To open a bench cabinet's lid, the user undoes four M5 screws, one near each upper corner; this piece hides one of them and has to come off each time. From the cabinet's side face (x), end face (y) and top (z, downwards), the gap to fill runs from y 29 to 57, between a corner cap with an end rail and the end of a side rail. The post ends at z 15. On it lies the side rail's tongue, z 11 to 15 and x 8.15 to 20, with the screw at x 14.5, y 43; its head is 8.5 mm across and 5 high. Beside the screw the post is hollow from x 2.25 to 10, so also under the tongue's outer edge. A 2 mm lid panel begins at x 41.4, its top at z 1.3. The post's side has four flutes, 1.6 wide, 0.5 deep and 5.6 apart, which should run on upwards. The neighbours' top and side faces, which meet in an 8.5 mm chamfer, are to be flush with the cover's, so fingers find no edge there. We need 2,000 a year, for indoor use.

The cover must snap on, come off undamaged and match a fluted post, which suits moulded ABS. It is an angle with walls of 2 to 2.5 mm, open at both ends because its neighbours close them. At the gap's full 28 mm it could jam, as the rail can shift 0.25 mm on its screws. So it is 27.4 mm wide at its lower edge, which leaves 0.3 mm of play at each end. Its top reaches 46 mm inwards and thins to a 1 mm lip, which covers the lid panel's edge without standing proud.

One arm, 1.2 mm thick, passes the tongue's outer edge and hooks 0.7 mm under it. Over about 13.5 mm of free length the strain is 1.5 x 1.2 x 0.7 / 13.5² = 0.7%. Since fingers get little hold, a 1.5 x 14 mm slot above the hook takes a screwdriver blade, and the hook's 35° face lets go when the cover is prised.

A tube inside centres the cover on the screw's head. It ends on the tongue, so that a hand pressing on top bears on metal. The mould's pin for the slot reaches down to the hook, and only 0.15 to 0.25 mm of steel would stand between it and a plain round tube, which is too thin to last. So the tube is thickened to a flat at x 8.9, as wide as the arm, and the pin itself shapes this side. Towards its foot the flat leans 0.05 mm nearer to the arm, so that the pin comes free. The four flutes run up the side and over a 6 mm chamfer. This stands (8.5 - 6) / √2 = 1.8 mm proud of the neighbours' chamfer, which leaves a narrow edge at each end.

The part in build123d (millimetres):

```python
"""Screw cover. x runs inwards from the cabinet's side face and z down from its top, so it is drawn upside down; y = 0 is its middle, 43 from the end face."""

import math
from build123d import *

FOOT_H = 9
FRAME, BEVEL = 15, 8.5  # posts and rails across; the chamfer along the cabinet's four long edges
RIM, BAND = 29, 28  # depth of the plain end frame and of the ribbed band behind it
BAND_Y = RIM + BAND / 2
FLUTES, FLUTE_PITCH, FLUTE_W, FLUTE_D = 4, 5.6, 1.6, 0.5
PLAY = 0.2
GROOVE_D = 5
GROOVE_PLAY = 0.3
END_T, SKIN_T = 2.5, 2  # front and rear panels; the other four
END_SET = 3
SIDE_SET = 6
RAIL_W, RAIL_LIP = 46, 1
LEDGE = RAIL_LIP + SKIN_T + GROOVE_PLAY
SIDE_PORT = (14.5, BAND_Y)
SIDE_TONGUE = (22, 4)
CAP_WALL, DRAFT, CORNER_R, ROOT_R = 2, 0.5, 0.6, 0.4
SHUT_OFF = 3.5  # degrees that an edge leans where the mould's parting steps along it
SOCKET_WALL = 1.1
ARM_W = 4
ARM_T = 1.2
HOOK = 0.7
HOOK_L = 3.5
HOOK_RAMP = 35
COVER_BEVEL, PRY_SLOT = 6, (1.5, 14)
COVER_PLAY = 0.3  # at each end, as the rail can shift on its screws
CAP_HEADS = {3: (5.5, 3, 2.5), 4: (7, 4, 3), 5: (8.5, 5, 4), 6: (10, 6, 5)}
UP = (Align.CENTER, Align.CENTER, Align.MIN)
X = Vector(1, 0, 0)
Z = Vector(0, 0, 1)
CUT = Mode.SUBTRACT


def outline(points, plane=Plane.XZ, rounded=()):
    with BuildSketch(plane) as sketch:
        with BuildLine():
            Polyline(*points, close=True)
        make_face()
        for point in rounded:
            fillet(sketch.vertices().sort_by_distance(point)[0], CORNER_R)
    return sketch.sketch


def stand(origin, z_dir, x_dir=None):
    return Plane(origin, x_dir=x_dir, z_dir=z_dir).location


def drafted(size, at, height, angle=DRAFT, radius=0):
    """A block that narrows downwards from its top, whose middle is given."""
    with BuildPart() as block:
        with BuildSketch() as top:
            Rectangle(*size)
            if radius:
                fillet(top.vertices(), radius)
        extrude(amount=height, taper=angle)
    return stand(at, -Z, X) * block.part


def inside_corners(part):
    """The sharp ones, which a moulding has rounded."""
    normals = {}
    for face in part.faces():
        for edge in face.edges():
            normals.setdefault(edge, []).append(face.normal_at(edge @ 0.5))
    return [edge for edge, (a, *others) in normals.items() for b in others if a.get_angle(b) > 30 and part.is_inside(edge @ 0.5 + (a - b) * 0.02)]


CROSS_GROOVE, SIDE_GROOVE = ((back - GROOVE_PLAY / 2, back + panel + GROOVE_PLAY / 2) for back, panel in ((END_SET, END_T), (SIDE_SET, SKIN_T)))


def corner_block(size, bevel):
    """The drafted outside of a moulded corner piece, with its chamfer."""
    with BuildPart() as block:
        add(drafted(size, (size[0] / 2, 0, FRAME), FRAME))
        extrude(outline([(0, 0), (bevel, 0), (0, bevel)]), RIM, both=True, mode=CUT)
    return block.part


def corner_room(bevel=BEVEL, angle=2 * DRAFT):
    """The section of the hollow behind a corner piece's three faces."""
    knee, slope = bevel + CAP_WALL * math.tan(math.radians(22.5)), math.tan(math.radians(angle))
    lean = (FRAME - knee) * slope / (1 - slope)
    bends = [(CAP_WALL + lean, knee - lean), (knee, CAP_WALL)]
    return outline([*bends, (RAIL_W, CAP_WALL), (RAIL_W, FRAME), (CAP_WALL, FRAME)], rounded=bends)


def head_socket(d, height):
    """A tube that centres a moulding on a screw's head."""
    radius = CAP_HEADS[d][0] / 2
    with BuildPart() as socket:
        revolve(outline([(radius, 0), (radius + SOCKET_WALL + 0.1, 0), (radius + SOCKET_WALL, height), (radius + PLAY, height)]), Axis.Z)
    return socket.part


def snap_arms(edges, gap, bevel):
    """Each passes an edge of a rail's tongue, and hooks under it in the post's hollow. Its ramp lets go when the piece is pulled or prised."""
    ramp, face, catch = math.tan(math.radians(HOOK_RAMP)), -PLAY, FRAME + PLAY
    crest, end = catch + HOOK * ramp, catch + HOOK_L
    with BuildPart() as arm:
        extrude(outline([(-gap, 1), (face, catch + face * ramp), (HOOK, crest), (HOOK, crest + HOOK), (face, end), (face + PLAY - ARM_T, end), (-gap - ARM_T, 1)]), ARM_W, both=True)
        with Locations(Rot(0, 180, 0)):
            add(drafted((RIM, ARM_W), (0, 0, 0), end), mode=Mode.INTERSECT)
    with BuildPart() as arms:
        with Locations(*edges):
            add(arm.part)
        extrude(outline([(0, 0), (bevel + 1, 0), (0, bevel + 1)]), RIM, both=True, mode=CUT)
    return arms.part


def flutes(side_view):
    """The post's flutes where they run on over a moulding, with their draft."""
    with BuildPart() as grooves:
        with GridLocations(0, FLUTE_PITCH, 1, FLUTES):
            add(drafted((2 * FRAME, FLUTE_W), (0, 0, FRAME), FRAME + FOOT_H, -DRAFT))
        extrude(outline(side_view), BAND, both=True, mode=Mode.INTERSECT)
    return grooves.part


def panel_rebate():
    """Thins the cover's tip to a lip, which ends 0.3 above the lid panel."""
    with BuildPart() as rebate:
        extrude(outline([(RAIL_W - 3 * GROOVE_D, LEDGE), (RAIL_W - GROOVE_D, RAIL_LIP), (RAIL_W, RAIL_LIP), (RAIL_W, LEDGE)]), BAND, both=True)
    return rebate.part


def pin_flat():
    """Thickens the tube towards the slot, so that the mould's pin for slot and hook shapes this side too. It leans to the hook's crest, which frees the pin."""
    slot, crest, end = SIDE_GROOVE[1] + PRY_SLOT[0] / 2, SIDE_GROOVE[1] + HOOK, FRAME - SIDE_TONGUE[1]
    inside = SIDE_PORT[0] - (CAP_HEADS[5][0] + SOCKET_WALL) / 2  # within the tube's wall
    with BuildPart() as flat:
        extrude(outline([(slot, 1), (slot, 2 * CAP_WALL), (crest, end), (inside, end), (inside, 1)]), ARM_W, both=True)
        with Locations(Rot(0, 180, 0)):
            add(drafted((RIM, ARM_W), (0, 0, 0), FRAME), mode=Mode.INTERSECT)
    return flat.part


sunk = FLUTE_D * math.sqrt(2)
with BuildPart() as cover:
    add(corner_block((RAIL_W, BAND - 2 * COVER_PLAY), COVER_BEVEL))
    extrude(corner_room(COVER_BEVEL, SHUT_OFF), BAND, both=True, mode=CUT)
    with Locations((SIDE_PORT[0], 0, CAP_WALL)):
        add(head_socket(5, FRAME - SIDE_TONGUE[1] - CAP_WALL))
    fillet(cover.edges(Select.LAST).filter_by(GeomType.CIRCLE).group_by(Axis.Z)[0], CORNER_R)
    add(flutes([(0, FRAME), (0, 0), (COVER_BEVEL + sunk, 0), (FLUTE_D + 0.1, COVER_BEVEL + sunk - FLUTE_D), (FLUTE_D, FRAME)]), mode=CUT)
    with Locations((SIDE_GROOVE[1], 0, 0)):
        Box(*PRY_SLOT, COVER_BEVEL, align=UP, mode=CUT)
    add(snap_arms([(SIDE_GROOVE[1], 0, 0)], PRY_SLOT[0] / 2, COVER_BEVEL))  # its hook lies under the slot
    fillet(inside_corners(cover.part), ROOT_R)
    add(pin_flat())
    add(panel_rebate(), mode=CUT)

result = cover.part
```
